The upper arm of a small robot has a flat metal face on each side, and this trim part hides the face and, on one side, three sunk screws in it, 24, 55 and 93 mm from the shoulder axis and up to 10.5 mm off the arm's centre line. The face is rounded at 17.2 mm radius about the shoulder, narrows to 15.7 mm either side of the centre line at 101 mm and from there runs to a rounded point at 123.4 mm, with 3 mm holes on the centre line at 44 and 108 mm; at the shoulder a hub of up to 17 mm stands out of it, on one side with a stop lug pointing away from the elbow, and fixed bosses on the turret pass 2.4 mm above the face as the arm swings. For service it has to come off while the arm stays in the turret with its shaft in place, and 6,000 are needed a year.

Nothing loads this part, so a flat ABS moulding 2 mm thick is enough. On tape 0.1 mm thick it passes the turret's bosses with 0.3 mm to spare; foam tape, at 0.5 mm or more, would make it rub.

- **Outline:** it follows the arm's face, slightly inside its edge along the sides, and ends level with its point. All three screws lie under it.
- **Forked lower end:** an 18 mm slot runs from the shoulder out through the end. It clears hub and lug, and lets the cover draw out lengthways past the shaft. A closed hole would trap it until the joint was taken apart.
- **Fixing:** two 2.8 mm pegs, 1.8 mm long, locate it in the arm's holes, and double-sided tape holds it. Screws would show, and the tape peels for service. The pegs must rise 1.7 mm before the cover can slide, and the bosses leave only 0.3 mm at the shoulder, so it is peeled from the elbow end; the thin ABS bends that little with ease.
- **Mould:** pegs and slot all draw in one direction, so two plain halves do, parted at the back. The outer edge is rounded by 1 mm.

The shape is symmetrical about the centre line, so one mould serves both sides of the arm.

CAD program (CadQuery, mm):

```python
"""Side cover. Located by two pegs and taped on; its lower end is forked, so it draws out of the turret past the shaft.
x runs from the shoulder axis toward the elbow; the arm's face lies at z = 16."""

from math import acos, atan2, cos, degrees, dist, radians, sin
import cadquery as cq

PEG = 3
PEG_PLAY = 0.2
ARM_R = (17.5, 15.3)
ARM_Z = 16
ARM_POINT, ARM_SHOULDER, COVER_T = 127, 101, 2
HUB_D = 17
COVER_PEGS = [(44, 0), (108, 0)]


def polar(r, angle, at=(0, 0)):
    return at[0] + r * cos(radians(angle)), at[1] + r * sin(radians(angle))


def bearing_to(a, b):
    return degrees(atan2(b[1] - a[1], b[0] - a[0]))


def hull(plane, *circles):
    """The outline that runs anticlockwise round circles (x, y, r)."""
    normals = [bearing_to(a, b) - degrees(acos((a[2] - b[2]) / dist(a[:2], b[:2]))) for a, b in zip(circles, circles[1:] + circles[:1])]
    outline = plane.moveTo(*polar(circles[0][2], normals[-1], circles[0]))
    for i, (circle, start, end) in enumerate(zip(circles, normals[-1:] + normals[:-1], normals)):
        sweep = (end - start) % 360
        first, middle, last = [polar(circle[2], start + sweep * f, circle) for f in (0, 0.5, 1)]
        if i > 0:
            outline = outline.lineTo(*first)
        outline = outline.threePointArc(middle, last)
    return outline.close()


FAR = 200

face = cq.Workplane("XY", origin=(0, 0, ARM_Z))

cover = (
    hull(face, (0, 0, ARM_R[0] - 0.5), (ARM_SHOULDER - 3.5, -9.6, 6), (ARM_POINT - 7.5, 0, 4), (ARM_SHOULDER - 3.5, 9.6, 6))
    .extrude(COVER_T, taper=2)
    .faces(">Z")
    .edges()
    .fillet(1)
)

fork = (
    cq.Workplane("XY", origin=(0, 0, ARM_Z - 1))
    .center(-FAR / 2, 0)
    .slot2D(FAR + HUB_D + 1, HUB_D + 1)
    .extrude(COVER_T + 2)
)

pegs = (
    cq.Workplane("XY", origin=(0, 0, ARM_Z))
    .pushPoints(COVER_PEGS)
    .circle((PEG - PEG_PLAY) / 2)
    .extrude(-1.8)
)

result = cover.cut(fork).union(pegs)
```
